In one arm of a hair straightener the circuit board lies just behind the hot plate's bay. Something must keep loose hair and hot air out of the board's space, yet let the wires through.

The space to close is D-shaped: 24.2 mm wide along its flat side, which is the arm's screwed-on cover, and 9.9 mm high to the crown of the handle's inner wall. Between the board's end and the next part there are 3.2 mm along the arm. Both face this gap with narrow edges only: the board is 1.2 mm thick, and the next part ends in an arch round the leads, less than 2 mm thick.

Requirements:
- Close against cover and wall without adhesive, despite moulding tolerances.
- Pass four leads of 1.1 mm in a bundle, centred 5.0 mm above the cover.
- Go in after the leads have been threaded through it, before the cover is fitted.
- Stand warm air from a bay whose plate runs at 230 °C.
- 50,000 a year.

A soft piece that is larger than its space seals without glue, and the cover can do the squeezing as it is screwed down. Silicone stands the heat, and a flat shape can be cut from 3 mm sheet with a steel-rule die, which costs little.

The outline is the D of the space, grown to about 25.6 x 11.1 mm. That gives (11.1 - 9.9) / 11.1 = 11% of squeeze in height and about 5% in width: enough to take up tolerances, and little enough for the cover's screws. Silicone keeps its volume, so the squeezed pad swells along the arm to about 3 x (25.6 x 11.1) / (24.2 x 9.9) = 3.6 mm. That is more than the 3.2 mm between board and next part, but it can bulge past their narrow edges.

Four 1.1 mm leads in a square bundle measure 2.7 mm across. A 3.2 mm hole lets them be threaded easily, and the squeeze then narrows it toward the bundle. The hole lies 5.6 mm above the free pad's flat edge, because that edge is pushed in by 0.6 mm when the cover closes.

The part in CadQuery (millimetres):

```python
"""Sealing pad. Keeps hair and hot air from the board; the cover squeezes it, which closes its hole round four leads.

z counts from the hot plate's face: the cover's inner side lies at z = 3.5 (RIM), the free pad's flat edge at 2.9.
"""

import cadquery as cq

WALL = 1.6
RIM, BACK = 3.5, 15
SEAM = 125.5
HIGH, FULL = BACK - RIM, 0.8
GRIP = [(12, 13.9, HIGH, FULL), (40, 13.6, HIGH, FULL), (70, 13.4, HIGH, FULL), (100, 13.6, HIGH, FULL), (SEAM + 1, 13.8, HIGH, FULL)]
SEAL_T, SEAL_HOLE, SEAL_Z, SEAL_SQUEEZE = 3, 3.2, 8.5, 0.6


def section(x, half, high, full, wall=0, rim=RIM):
    """The D-shaped outline across an arm, inset by wall."""
    half, high, shoulder = half - wall, high - wall, 0.3 + 0.68 * full
    side = [(half, 0), (half - 0.025 * high, shoulder * high), (full * half, (1.6 - shoulder / 2) * high)]
    poles = [(y, rim + z) for y, z in side] + [(-y, rim + z) for y, z in side[::-1]]
    return cq.Workplane("YZ", origin=(x, 0, 0)).bezier(poles).close()


pad = (
    section(0, GRIP[-1][1] + SEAL_SQUEEZE, HIGH + 2 * SEAL_SQUEEZE, FULL, WALL, RIM - SEAL_SQUEEZE)
    .moveTo(0, SEAL_Z)
    .circle(SEAL_HOLE / 2)
    .extrude(SEAL_T)
)

result = pad
```
